When power fails, a 6 mm pin rises beside a robot's motor shaft, 28.5 mm from its axis, and this piece must run into it and stop the shaft from up to 3,030 rpm. It sits loosely on the 15 mm shaft between two friction washers, 15.3 mm inside and 23 mm outside, which let it slip at 0.44 Nm; a 1.5 mm rod, at the same 28.5 mm radius, stands through its plane while the arm runs and must never be touched. Behind a 101:1 gear the joint may sag by 1.5° at most before it is caught, and 10,500 pieces are needed a year.

The sag sets the number of arms. With three, the shaft turns at most 120° before one meets the pin, which is 1.2° at the joint; two would give 1.8°.

The arms end 27.1 mm from the axis. That reaches 1.6 mm over the pin's edge and clears the rod by 0.65 mm.

The friction washers can't soften the blow of the star's own mass, about 0.06 J at full speed, so the arm has to spring. It tapers from 6 to 3 mm, which spreads the bending, and 5 mm fillets ease its root. The steel is hard 301 strip, 1.5 mm thick, which springs back from a high stress. Whether the arms stay straight over many stops is to be tested.

A flat outline in strip suits a compound die, which cuts bore and arms in one stroke.

The part in build123d (millimetres):

```python
"""Small brake star."""

from math import sqrt
from types import SimpleNamespace as Sizes
from build123d import *

WRIST_LINK = 99.7
NARROW_BAND = 7.5
SMALL = Sizes(
    name="Small", r=38.5, wall=2.5, face=59.5, band=NARROW_BAND, shoulder=WRIST_LINK - 59.5, rim=31.5, slope=18,
    blend=(2.5, 3.6, 6.5, 9.5, 12, 10, 2),
    lid_rows=((39, 38.5, -0.1, 11), (46, 37.6, -0.4, 6), (51.5, 35.6, -0.8, 2.5), (55.5, 31.5, -1.3, 0.5), (57.5, 24.5, -1.6, 0)),
    lid_wall=2, lid_seat=2, lid_screw=6,
    gear_r=35, rigid_r=25, flex_r=17.6, race_r=26.5, gear_front=-50.5, ring_front=-43, hat_t=2.5,
    screw=3, screws=8, gear_circle=32, output_circle=22, gear_screw=25, output_screw=20,
    flange_pilot=2, flange_dish=(17, 3.5), cam_w=6, seal_w=3, shaft_seal_r=10.5, tube_seal_r=7,
    adapter_t=3.5, adapter_hub_r=15, shelf_t=5.5, gear_o_ring=(54, 1), flange_o_ring=(37, 0.6),
    stator_r=25, coil_r=23.5, air_r=15, magnet_bore_r=10, stator=(-21, -4), stack=(-16.5, -8.5),
    shaft_r=7.5, tube_r=5, tube_wall=1, bearing=(15, 24, 5), rear_bearing=-3, tube_bearing=(10, 15, 4), hub_shoulder=0.5,
    brake_r=11.5, nut_af=21, arm=(6, 3, 5), pin_r=28.5, solenoid_r=28.5, boss_w=10, boss_to=38, boss_core=(30.8, 6), brake_at=120,
    clutch_spring=(8, 11, 0.23, 65), bearing_spring=(10.3, 11.8, 0.3, 50),  # the brake's nut is set for a slip of 45 Nm at the joint, behind the gear
    motor_ring=(2, 32), output_ring=(1.28, 32),
    post_r=31, post_from=29, posts=(60, 180, 300), heat_posts=(), board_r=35, notch=(28, -46, 46), reader_at=240,
    plugs=(("Nano-Fit 2x3", -19, 5.5, 0), ("GH 2", -17, -3.5, 90), ("Nano-Fit 2x2", 16, 0, 0), ("GH 2", 17, 9, 90), ("Nano-Fit 3", 16.5, -14, 180),
           ("SH 8", -10.5, -18, 150)),
    reader_plug=("SH 8", -15, -26, 150), lead_at=-38, guard=25, guard_r=28.8, guard_step=0, ties=(10, -24),
    bundle=2.8, grip=13, rated=7.8, peak=28, amps=2)
STAR_T, STAR_ARMS = 1.5, 3
SOLENOID = Sizes(deep=10, wide=14, high=17.5, bore=5, floor=1.5, armature=9, rod=1.5, screws=10)
m = SMALL

tip, root, end, fillet_r = m.solenoid_r - SOLENOID.rod / 2 - 0.65, m.arm[0] / 2, m.arm[1] / 2, m.arm[2]
start = sqrt(m.brake_r**2 - root**2) - 0.5
with BuildPart() as star:
    with BuildSketch() as plan:
        Circle(m.brake_r)
        with PolarLocations(0, STAR_ARMS, 180 / STAR_ARMS):
            Polygon((start, -root), (tip, -end), (tip, end), (start, root), align=None)
        fillet([v for v in plan.vertices() if abs(v.Y) > 1 and Vector(v).length < m.brake_r + 1], fillet_r)
        fillet([v for v in plan.vertices() if Vector(v).length > tip], 0.8)
        Circle(m.shaft_r + 0.15, mode=Mode.SUBTRACT)
    extrude(amount=STAR_T)

result = star.part
```
